We need the outer conductor of a type N female port to MIL-STD-348 (thread 5/8-24 UNEF-2A, mouth 8.03 to 8.13 mm, shoulder 9.04 to 9.19 mm deep). Distances run outwards from the block's end face.

- Block face: 36.2 × 25.6 mm, with a 12 mm recess 1.2 mm deep. Four M2.5 screws on an 18.2 mm square, heads 2.1 mm high.
- Contact: 3.04 mm thick, tip at 23.9 mm, to stand 4.75 to 5.26 mm ahead of the shoulder. 50 ohm.
- Two PTFE sleeves, 10.09 mm across, fill -1.2 to 10 mm with the contact's collar between them. They need a stop at 10 mm for a 27 N pull.
- Cabinet wall: up to 5 mm, resting on the screw heads; 16 mm hole, flats 13.7 mm apart. A 14 × 2.6 mm ring seals under it.

A fitter's 150 N acts across the barrel's end, square to the flats. Indoors; 6,000 a year.

The contact's tip sets the length. The shoulder goes 5.0 mm behind it, at 18.9 mm, and the mouth is 9.1 mm deep, so the barrel ends at 28 mm.

It is turned from 25 mm square brass bar, which leaves the flange square without milling its sides, and plated with nickel. The flange is 2 mm thick.

From the back, a 10 mm seat gives the sleeves 0.09 mm of press. It ends in a step at 10 mm, down to a 7 mm bore: 60 × ln(7/3.04) = 50 ohm. An 11.9 mm spigot, 1 mm long, centres the shell and stays 0.2 mm off the recess's floor, so the flange seats first.

Flats 13.5 mm apart stop it turning in the panel. Behind the thread, a relief 14.4 mm across and 2 mm wide lets the threading tool run out and takes the ring. This is the barrel's weakest section: 150 N × 26 mm gives 18 MPa, little for brass.

CAD program (OpenSCAD, mm):

```openscad
// Shell.

$fn = 96;

RECESS_D = 12;
RECESS_DEPTH = 1.2;
SCREW_CLEAR = 2.9;
SCREW_SPACING = 18.2;
FLANGE_W = 25;
FLANGE_T = 2;
FLANGE_CORNER_D = 33;
FLANGE_CHAMFER = 0.3;
BARREL_L = 26;
BARREL_FLATS = 13.5;
SHELL_L = FLANGE_T + BARREL_L;
THREAD_D = 5 / 8 * 25.4;
RELIEF_D = 14.4;
RELIEF_W = 2;
NOSE_D = 13.4;
NOSE_L = 1.8;
NOSE_CHAMFER = 0.4;
THREAD_CHAMFER = (THREAD_D - RELIEF_D) / 2;
MOUTH_D = 8.1;
BORE_CHAMFER = 0.25;
MOUTH_DEPTH = 9.1; // to the shoulder that stops the plug
AIR_D = 7; // 50 ohm round the socket
SPIGOT_D = RECESS_D - 0.1;
SPIGOT_L = 1;
SPIGOT_CHAMFER = 0.2;
SEAT_D = 10;
INSULATOR_L = 5;
COLLAR_L = 1.2;
COLLAR_Z = INSULATOR_L - RECESS_DEPTH;
SEAT_Z = COLLAR_Z + COLLAR_L + INSULATOR_L;
eps = 0.01;

shoulder = SHELL_L - MOUTH_DEPTH;
thread_end = SHELL_L - NOSE_L;
thread_start = FLANGE_T + RELIEF_W;

// Round piece from its half section (radius, z).
module turned(outline) {
    rotate_extrude() polygon(outline);
}

module shell() {
    intersection() {
        turned([
            [NOSE_D / 2 - NOSE_CHAMFER, SHELL_L],
            [NOSE_D / 2, SHELL_L - NOSE_CHAMFER],
            [NOSE_D / 2, thread_end],
            // thread and its relief
            [RELIEF_D / 2, thread_end],
            [THREAD_D / 2, thread_end - THREAD_CHAMFER],
            [THREAD_D / 2, thread_start],
            [RELIEF_D / 2, thread_start],
            [RELIEF_D / 2, FLANGE_T],
            // flange
            [FLANGE_CORNER_D / 2 - FLANGE_CHAMFER, FLANGE_T],
            [FLANGE_CORNER_D / 2, FLANGE_T - FLANGE_CHAMFER],
            [FLANGE_CORNER_D / 2, 0],
            // spigot
            [SPIGOT_D / 2, 0],
            [SPIGOT_D / 2, SPIGOT_CHAMFER - SPIGOT_L],
            [SPIGOT_D / 2 - SPIGOT_CHAMFER, -SPIGOT_L],
            // insulator seat, air line and mouth
            [SEAT_D / 2 + BORE_CHAMFER, -SPIGOT_L],
            [SEAT_D / 2, BORE_CHAMFER - SPIGOT_L],
            [SEAT_D / 2, SEAT_Z],
            [AIR_D / 2, SEAT_Z],
            [AIR_D / 2, shoulder],
            [MOUTH_D / 2, shoulder],
            [MOUTH_D / 2, SHELL_L - BORE_CHAMFER],
            [MOUTH_D / 2 + BORE_CHAMFER, SHELL_L]
        ]);
        cube([FLANGE_W, FLANGE_W, 3 * SHELL_L], center = true);
    }
}

module flats() {
    for (side = [0, 1])
        mirror([0, side, 0])
            translate([-FLANGE_W / 2, BARREL_FLATS / 2, FLANGE_T])
                cube([FLANGE_W, (FLANGE_W - BARREL_FLATS) / 2, BARREL_L]);
}

module screws() {
    for (x = [-1, 1], y = [-1, 1])
        translate([x * SCREW_SPACING / 2, y * SCREW_SPACING / 2, -eps])
            cylinder(d = SCREW_CLEAR, h = FLANGE_T + 2 * eps);
}

difference() {
    shell();
    flats();
    screws();
}
```
